- Leads a 6 mm cable into a sealed camera head.
- Datum: the lens axis; y outward on the hatch's side, z up.
- The head's wall has a pocket with its floor at y 35.5: 36.3 x 21.3 mm with round ends, centred at z -15.5, and an 11.3 mm wide run-out to the underside. The head's outside is 90 mm wide and 69 mm high about the lens axis, with 25 mm corners, so its side is at y 45.
- A 14 x 9 mm upright slot, centred at z -16.5, goes through the 2 mm wall behind.
- The cable leaves straight down at y 42.7, z -32. Inside it runs upward at y 29.8. It may not bend tighter than 18 mm.
- Two M2.5 screws, 8 mm fore and aft at z -17, pull toward a clamp inside.
- A 12 x 1 O-ring seals round the slot.
- Splash water, and tugs on the cable. 40 a year.

The cable has to shift 12.9 mm sideways between leaving and entering, with no bend under 18 mm. Two 50° arcs of 18 mm radius do that, as an S of 6.2 mm bore. No drill can make it, so the hatch is sintered from PA12, which is tough enough for tugs and needs no mould.

The body fills the pocket with 0.15 mm of play all round and follows the head's outer shape. A tapered spout, about 9 mm across, surrounds the cable where it leaves.

On the inner face a groove 0.75 mm deep seats the 1 mm O-ring. A short collar goes into the slot and lines its edge, to keep the metal off the jacket. At the top of the slot there is no room for it: the bore cuts away the collar's last 0.4 mm, and a sharp inner edge of the wall would stand 0.2 mm into the cable. The cable's ends and its tightest bend are given, so the bore can't move away. The head's designer is therefore asked to round that edge of the wall to 1.5 mm. This clears the cable by nearly 0.2 mm, and a round edge doesn't cut the jacket if a tug brings them together. The hatch isn't to be fitted to a head without it. The screw heads are sunk to y 41.5. The cable is set in sealant in its bore, which closes the remaining 0.1 mm. The screws pass through the wall outside the O-ring, so they are set in sealant too.

The part in FreeCAD (millimetres):

```python
"""Cable hatch. The origin lies on the lens axis, x points aft and z up. The hatch is on the -y side: the brief's y is negative here."""

import math
import FreeCAD as App
import Part
from FreeCAD import Vector

CAMERA_CABLE = 6
PRINT_FIT = 0.2
HEAD_W = 90
HEAD_H = 69
HEAD_R = 25
HATCH_Z = -15.5
HATCH_SIZE = (36, 21)
HATCH_FLOOR = 35.5
HATCH_SCREW = (8, -17)
SPOUT_AT = (-42.7, -32)
HATCH_SEAT = 41.5
HATCH_INSIDE = 33.5
HATCH_SLOT_Z = -16.5
HATCH_SLOT = (14, 9)
CABLE_BEND = (18, 50)
CLEAR = {2: 2.4, 2.5: 2.9, 3: 3.4, 4: 4.5, 5: 5.5, 6: 6.6}
CAP_HEAD = {2: 3.8, 2.5: 4.5, 3: 5.5, 4: 7, 5: 8.5, 6: 10}
UP = Vector(0, 0, 1)
AFT = Vector(1, 0, 0)
LEFT = Vector(0, -1, 0)
RIGHT = Vector(0, 1, 0)
SIDES = (-1, 1)


def polar(radius, angle, centre=(0, 0)):
    return centre[0] + radius * math.cos(math.radians(angle)), centre[1] + radius * math.sin(math.radians(angle))


def rods(places, d, length, way=UP):
    """Round bosses that start at the places and run along way."""
    return [Part.makeCylinder(d / 2, length, Vector(*p), way) for p in places]


def counterbored(places, m, depth, sunk, way):
    return rods(places, CLEAR[m], depth, way) + rods(places, CAP_HEAD[m] + 0.6, sunk, way)


def slot(size, y, z, depth):
    """A slot along x, centred on x = 0, that runs to the left from -y."""
    r = size[1] / 2
    x = size[0] / 2 - r
    a, b = Vector(-x, -y, z + r), Vector(x, -y, z + r)
    c, d = Vector(x, -y, z - r), Vector(-x, -y, z - r)
    wire = Part.Wire([
        Part.LineSegment(a, b).toShape(),
        Part.Arc(b, Vector(x + r, -y, z), c).toShape(),
        Part.LineSegment(c, d).toShape(),
        Part.Arc(d, Vector(-x - r, -y, z), a).toShape(),
    ])
    return Part.Face(wire).extrude(LEFT * depth)


def head_section(x, length):
    box = Part.makeBox(length, HEAD_W, HEAD_H, Vector(x, -HEAD_W / 2, -HEAD_H / 2))
    corners = [e for e in box.Edges if e.BoundBox.XLength > length / 2]
    return box.makeFillet(HEAD_R, corners)


def hatch_outline(depth):
    body = slot(HATCH_SIZE, HATCH_FLOOR, HATCH_Z, depth)
    tab = Part.makeBox(11, depth, HEAD_H / 2 + HATCH_Z, Vector(-5.5, -HATCH_FLOOR - depth, -HEAD_H / 2))  # under the spout
    return body.fuse(tab).removeSplitter()


def hatch_slot(y, depth, grow=0):
    flat = slot([v + 2 * grow for v in HATCH_SLOT], y, HATCH_SLOT_Z, depth)
    return flat.rotated(Vector(0, -y, HATCH_SLOT_Z), RIGHT, 90)


def cable_bends():
    """The camera cable's axis from the spout to the inside, as five points (y, z) on two arcs."""
    radius, angle = CABLE_BEND
    first = [polar(radius, 180 - a, (SPOUT_AT[0] + radius, SPOUT_AT[1])) for a in (0, angle / 2, angle)]
    return first + [(2 * first[2][0] - y, 2 * first[2][1] - z) for y, z in first[1::-1]]


def cable_way(d):
    points = [Vector(0, y, z) for y, z in cable_bends()]
    path = Part.Wire([Part.Arc(*points[:3]).toShape(), Part.Arc(*points[2:]).toShape()])
    section = Part.Wire([Part.Circle(points[0], UP, d / 2).toShape()])
    return path.makePipeShell([section], True, False)


def spout():
    foot, low, corner, top = Vector(0, 0, 0), Vector(8.6 / 2, 0, 0), Vector(9.6 / 2, 0, 8), Vector(0, 0, 16)
    radius = 6  # rounds the corner
    down = (low - corner).normalize()
    up = (top - corner).normalize()
    half = down.getAngle(up) / 2
    start = corner + down * (radius / math.tan(half))
    end = corner + up * (radius / math.tan(half))
    middle = corner + (down + up).normalize() * (radius / math.sin(half) - radius)
    wire = Part.Wire([
        Part.LineSegment(foot, low).toShape(),
        Part.LineSegment(low, start).toShape(),
        Part.Arc(start, middle, end).toShape(),
        Part.LineSegment(end, top).toShape(),
        Part.LineSegment(top, foot).toShape(),
    ])
    return Part.Face(wire).revolve(Vector(0, 0, 0), UP, 360)


hatch = hatch_outline(10).common(head_section(-30, 60))
hatch = hatch.fuse(spout().translated(Vector(0, *SPOUT_AT))).removeSplitter()
hatch = hatch.cut(hatch_slot(HATCH_FLOOR, 0.75, 1.2))  # seat of a 12 x 1 O-ring
hatch = hatch.fuse(hatch_slot(HATCH_INSIDE, HATCH_FLOOR - HATCH_INSIDE + 1, -PRINT_FIT)).removeSplitter()  # lines the slot in the head's wall, all but its upper inner edge, which is to be rounded to 1.5 in the wall
hatch = hatch.cut(cable_way(CAMERA_CABLE + PRINT_FIT))
for hole in counterbored([(s * HATCH_SCREW[0], -HEAD_W / 2 - 1, HATCH_SCREW[1]) for s in SIDES], 2.5, 12, HEAD_W / 2 + 1 - HATCH_SEAT, RIGHT):
    hatch = hatch.cut(hole)

result = hatch.removeSplitter()
Part.show(result)
```
